This plate closes the base of a shelf-scanning robot, carries the deck with its camera tower, and is the operator panel at the rear. Datum: midway between the drive wheels, x forward, y left, in mm.
- Below: wall flanges, y ±96 to ±122, M5 nuts at x -270, -160, 40, 250, y ±113.
- Above: deck, M6 screws from above at x -68, 7, 82, 157, y ±214.
- Circuit boards beneath, x -88 to 164, y ±82, must lift out.
- Panel: stop-button pedestal (-200, 65), screws 66 apart along x; 19 mm buttons at y 140, x -238, -208, -178; display (-215, -65); loudspeaker (-178, -165).
- Guard screws: (-147, ±165), (-237, ±188). Corner panels: x -155, -190, y ±208.
- Surrounding covers: y ±228, x 319 and -338.
- Load: 25 kg above, and 157 N sideways 1,118 mm up.
- 100 yearly.

One flat plate can be both structure and panel, because everything on it needs only holes. Laser cutting makes all but the loudspeaker's four threads in one pass, so I choose 4 mm 5052-H32 aluminium, painted.

The sideways push decides the load. It makes 157 × 1.118 = 176 N m. Tipping over the far wall flange's edge at y 122, that lifts one row of deck screws with (176,000 - 245 × 122)/336, or about 430 N. These screws stand 101 mm outside the wall screws. Spread over some 300 mm of plate, that bends it to 430 × 101/800 = 54 MPa, well within this alloy.

The opening for the boards is 280 × 176 mm with 20 mm corners. It is 6 mm clear of them at the sides and about 1 mm at the rear corners. The deck is screwed from above, so its eight holes are 8.7 mm for pressed-in M6 nuts. The outline is 455 mm wide and stays 1 mm inside the end covers. Seven 9 mm holes let the loudspeaker's sound out, and a 30 mm hole passes the stop button's cable.

The model, in build123d:

```python
"""Top plate. Its rear part is the grey operator panel. x and y are the brief's; z counts up from the floor, so the underside lies at 378."""

import math
from build123d import *

SIDES = (1, -1)  # left, right
CLEAR = {3: 3.4, 4: 4.5, 5: 5.5, 6: 6.6, 8: 9}  # ISO 273 clearance holes
CLINCH = {3: (4.2, 6.3, 1.5), 4: (5.4, 7.9, 2), 5: (6.4, 8.7, 2), 6: (8.7, 11, 4)}  # clinch nuts: hole, body, height
COVER_WALL, COVER_BOTTOM, COVER_TOP = 3, 45, 382
SIDE_Y = 244
SIDE_DEPTH = 16
SIDE_HALF, SIDE_WAIST, SIDE_ARC_R = 245, 200, 390  # the side cover's ends are arcs, farthest out at its waist
SLOT_HIGH = 222
SEAM, CREASE_R, LIP_R, LIP_H = 1, 25, 14, 10  # gap between covers, their upright blends, and the roll of their top edges
TRIM = 0.1
FRONT_FORM = (SLOT_HIGH, COVER_TOP - 2 * TRIM, SEAM, 184, SIDE_WAIST, 310, 680, 345, 1000)
REAR_FORM = (COVER_BOTTOM, COVER_TOP, SEAM, 195, 300, 312, 1500, 349, 3000)
CORNER_SCREWS = [(-155, 208), (-190, 208)]
DECK_HOLES = [(-68 + 75 * k, s * 214) for k in range(4) for s in SIDES]
GUARD_BACK = 137
GUARD_HALF = 222
GUARD_SHOULDER = 205
GUARD_CREASE = (281, 170)
SCREEN_AT = (-215, -65)
SCREEN_SCREWS = [(x, y) for x in (-28, 28) for y in (-15, 40)]
SCREEN_NECK_Y = 12
SPEAKER_AT = (-178, -165)
SPEAKER_PITCH = 42
STOP_AT = (-200, 65)
BUTTONS_AT = [(x, 140) for x in (-238, -208, -178)]
BUTTON_HOLE = 19.2
PEDESTAL_PITCH = 66
BLOCK = (30, 14, 11)  # bonded screw blocks of collar and guard
PLATE = 4
WALL_HIGH = COVER_TOP - PLATE
FLANGE_SCREW_Y = 113
TOP_SCREWS = [(x, s * FLANGE_SCREW_Y) for x in (-270, -160, 40, 250) for s in SIDES]
CABLE_HOLE = 14


def sag(offset, radius):
    return radius - math.sqrt(radius ** 2 - offset ** 2)


def side_edge(z):
    """How far the side cover reaches from the axle at height z."""
    return SIDE_HALF - sag(z - SIDE_WAIST, SIDE_ARC_R)


def ring_of(pcd, count, start=0):
    return [(pcd / 2 * math.cos(a), pcd / 2 * math.sin(a)) for a in (math.radians(start + 360 * k / count) for k in range(count))]


def square_of(wide, high=None, at=(0, 0)):
    return [(at[0] + i * wide / 2, at[1] + j * (high or wide) / 2) for i in (-1, 1) for j in (-1, 1)]


def facing(point, way, across=None):
    """The place at point whose z points along way."""
    return Location(Plane(origin=point, x_dir=across, z_dir=way))


def holes(spots, d):
    """Round holes in the open sketch."""
    with Locations(*spots):
        Circle(d / 2, mode=Mode.SUBTRACT)


def end_plan(form, z, lip=0, wall=0):
    """The plan of an end cover at height z, with the nose toward +x: two slanted cheeks and a crowned middle."""
    _, _, gap, y, waist, crease, crease_r, nose, nose_r = form
    start = Vector(side_edge(z) + gap + 5, SIDE_Y)
    corner = Vector(crease - sag(z - waist, crease_r) - 0.8 * lip, y - 0.6 * lip)
    far = start + (start - corner) * (30 / (SIDE_Y - corner.Y))
    flip = lambda p: Vector(p.X, -p.Y)
    with BuildSketch() as plan:
        with BuildLine():
            Polyline(corner, far, (80, far.Y + 10), (80, -far.Y - 10), flip(far), flip(corner))
            ThreePointArc(flip(corner), (nose - sag(z - waist, nose_r) - lip, 0), corner)
        make_face()
        fillet(plan.vertices().group_by(Axis.X)[-1], CREASE_R)
        if wall:
            offset(amount=-wall, kind=Kind.INTERSECTION)
    return Plane.XY.offset(z) * plan.sketch.face()


def inside_wall(point, out):
    """The place of a screw block behind a formed wall whose outer foot passes through point."""
    out = Vector(*out).normalized()
    return facing(Vector(*point) - out * (COVER_WALL + BLOCK[1] / 2), (0, 0, 1), out)


CHEEK_AT = (-(GUARD_SHOULDER + GUARD_CREASE[0]) / 2, (GUARD_HALF + GUARD_CREASE[1]) / 2)
GUARD_BLOCKS = [at for s in SIDES for at in (inside_wall((-GUARD_BACK, s * 165, COVER_TOP), (1, 0)), inside_wall((CHEEK_AT[0], s * CHEEK_AT[1], COVER_TOP), (GUARD_CREASE[1] - GUARD_HALF, s * (GUARD_CREASE[0] - GUARD_SHOULDER))))]
plan_of = lambda places: [(at.position.X, at.position.Y) for at in places]
PEDESTAL_SCREWS = [(s * PEDESTAL_PITCH / 2, 0) for s in SIDES]
PEDESTAL_HOLES = [(STOP_AT[0] + x, STOP_AT[1] + y) for x, y in PEDESTAL_SCREWS]

lip = sag(LIP_H, LIP_R - COVER_WALL)
with BuildPart() as plate:
    with BuildSketch(Plane.XY.offset(WALL_HIGH)):
        Rectangle(200, 600)
        add(Pos(0, 0, -COVER_TOP) * end_plan(FRONT_FORM, COVER_TOP, lip, COVER_WALL + SEAM))
        add(Rot(0, 0, 180) * Pos(0, 0, -COVER_TOP) * end_plan(REAR_FORM, COVER_TOP, lip, COVER_WALL + SEAM))
        Rectangle(800, 2 * (SIDE_Y - SIDE_DEPTH) - 1, mode=Mode.INTERSECT)
        with Locations((45, 0)):
            RectangleRounded(280, 176, 20, mode=Mode.SUBTRACT)  # the boards come out through it
        holes(TOP_SCREWS, CLEAR[5])
        holes(DECK_HOLES, CLINCH[6][0])
        holes(plan_of(GUARD_BLOCKS) + PEDESTAL_HOLES + [(x, s * y) for x, y in CORNER_SCREWS for s in SIDES], CLEAR[4])
        holes([(SCREEN_AT[0] + x, SCREEN_AT[1] + y) for x, y in SCREEN_SCREWS], CLEAR[4])
        holes([(SCREEN_AT[0], SCREEN_AT[1] + SCREEN_NECK_Y)], CABLE_HOLE)
        holes(square_of(SPEAKER_PITCH, at=SPEAKER_AT), 3)
        holes([(SPEAKER_AT[0] + x, SPEAKER_AT[1] + y) for x, y in [(0, 0)] + ring_of(28, 6)], 9)
        holes([STOP_AT], 30)
        holes(BUTTONS_AT, BUTTON_HOLE)
    extrude(amount=PLATE)

result = plate.part
```
